- Every machine must show its maker, type, serial number, year, mass and supplies: 400 V three-phase, fused at 16 A, and air at 6 bar. This part is the blank that takes that text.
- Allow ten lines, 6 mm apart, with letters 3 mm high.
- It goes on the back of the housing, on a flat wall of painted 2 mm sheet steel. Free height there is from the wall's lower edge to the rear door, 122 mm above it.
- The wall has no holes at this place and should get none.
- No load but its own weight. People brush past when they service the machine.
- Room at 20 to 25 °C, wiped with alcohol. The plate must last as long as the machine.
- 120 a year, each with its own serial number.

Ten lines at 6 mm take 60 mm. A plate 76 mm square leaves a margin of 8 mm above and below them, and it fits easily in the 122 mm under the door.

I take 0.5 mm aluminium 5052, cut by laser and left bare. It stands alcohol and does not rust. At 120 a year there is no case for a stamping tool.

The plate is glued on, so the wall needs no holes. It weighs 76 x 76 x 0.5 mm³ x 0.0027 g/mm³ = 8 g, which any adhesive sheet will hold. Being thin, it hardly stands out from the wall, and its corners are rounded by 2 mm so that sleeves and cloths do not catch and peel it.

The blank is the same for all machines. The text is marked on it afterwards.

The model, in CadQuery:

```python
"""Rating plate."""

import cadquery as cq

result = (
    cq.Workplane("YZ")
    .rect(76, 76)
    .extrude(0.5)
    .edges("|X")
    .fillet(2)
)
```
